A demonstration robot shakes flower trusses with a vibrating wand. This part fixes the wand across the end of its elbow servo.

- Servo: round horn, 21 mm across, four M2.5 threads on a 14 mm circle. The cap screws have heads 4.5 mm across and 2.5 mm high.
- Wand: clear plastic tube, 25 mm outside with a 2 mm wall, square to the servo's axis. Its rear end lies 28 mm behind that axis.
- One 2.9 × 13 mm screw must lock this part, the tube and a plug inside it together. The tube's hole for it is 19 mm behind the servo's axis, on the side away from the servo.
- The tube must come out for service and must not rattle.
- Load: the wand's weight, 0.3 N m at most about the servo's axis, plus vibration.
- Swings through 120° in humid air.
- Five are needed each year.

To keep it from rocking, the tube is held in two rings, 12 mm wide and 38 mm apart, evenly about the servo's axis. A 4 mm base joins them and is screwed to the horn. Rings, base and lugs print as one piece in PA12, which is tough enough to flex at a slit.

The base between the rings is open above, so a driver reaches the four horn screws before the tube goes in. The tube's axis is 19 mm above the horn, which leaves it about 0.3 mm clear of the screw heads.

The bore is 25.3 mm, an easy push fit. The front ring has a 1.5 mm slit and two lugs. A self-tapping screw across them closes it on the tube and stops the rattle.

The rear ring stays whole. A boss on it, 8 mm across, brings the locking screw to the right depth: its 13 mm pass through the tube's wall into the plug.

CAD program (FreeCAD, mm):

```python
"""Wand clamp."""

import math
import FreeCAD as App
import Part
from FreeCAD import Vector

X, Y, Z = Vector(1, 0, 0), Vector(0, 1, 0), Vector(0, 0, 1)
CLEAR = {2.5: 2.9, 3: 3.4, 4: 4.5, 5: 5.5, 6: 6.6}
PILOT = 2.3  # for 2.9 thread-forming screws in nylon
STANDARD = dict(near=10, far=30, w=20, top=7.5, low=29, ear=7, ear_t=2.5, hole_in=4.5, hole_y=5, hole=3.4, horn=14, horn_t=3, horn_d=21, pcd=14, m=2.5, spline=6)
WAND_D = 25
WAND_AXIS = 19
WAND_RING_X = 19
WAND_LUGS, WAND_SCREW_Z, WAND_SLIT, WAND_BOSS = (-9, 5), 38, 1.5, (8, 18)


def polar(r, angle):
    return (r * math.cos(math.radians(angle)), r * math.sin(math.radians(angle)))


def ring(pcd, count=4, start=45):
    return [polar(pcd / 2, start + 360 * k / count) for k in range(count)]


def lifted(points, z):
    return [(x, y, z) for x, y in points]


def block(xs, ys, zs):
    return Part.makeBox(xs[1] - xs[0], ys[1] - ys[0], zs[1] - zs[0], Vector(xs[0], ys[0], zs[0]))


def bosses(points, d, length, way=Z):
    return [Part.makeCylinder(d / 2, length, Vector(*p), way) for p in points]


def holes(shape, points, d, depth, way=Z):
    for tool in bosses(points, d, depth, way):
        shape = shape.cut(tool)
    return shape


def make_wand_clamp():  # stands on the horn, with the wand along x
    clamp = block((-WAND_RING_X - 6, WAND_RING_X + 6), (-11, 11), (0, 4))
    parts = []
    for x in (-WAND_RING_X, WAND_RING_X):
        parts += bosses([(x - 6, 0, WAND_AXIS)], WAND_D + 7, 12, X)
        parts.append(block((x - 6, x + 6), (-11, 11), (0, WAND_AXIS)))
    parts.append(block((WAND_RING_X - 6, WAND_RING_X + 6), WAND_LUGS, (WAND_AXIS, WAND_SCREW_Z + 4)))
    clamp = clamp.multiFuse(parts).removeSplitter()
    clamp = clamp.cut(block((WAND_RING_X - 6, WAND_RING_X + 6), (-WAND_SLIT / 2, WAND_SLIT / 2), (WAND_AXIS, WAND_SCREW_Z + 4)))
    clamp = clamp.multiFuse(bosses([(-WAND_RING_X, 0, WAND_AXIS)], *WAND_BOSS)).removeSplitter()  # for the screw that locks tube and plug
    clamp = holes(clamp, [(-WAND_RING_X, 0, WAND_AXIS)], CLEAR[3], WAND_BOSS[1])
    clamp = holes(clamp, [(-2 * WAND_RING_X, 0, WAND_AXIS)], WAND_D + 0.3, 4 * WAND_RING_X, X)
    clamp = holes(clamp, [(WAND_RING_X, 0, WAND_SCREW_Z)], CLEAR[3], WAND_D, Y)
    clamp = holes(clamp, [(WAND_RING_X, 0, WAND_SCREW_Z)], PILOT, WAND_D, -Y)
    clamp = holes(clamp, lifted(ring(STANDARD["pcd"]), 0), CLEAR[2.5], 4)
    return clamp.removeSplitter()


result = make_wand_clamp()
Part.show(result)
```
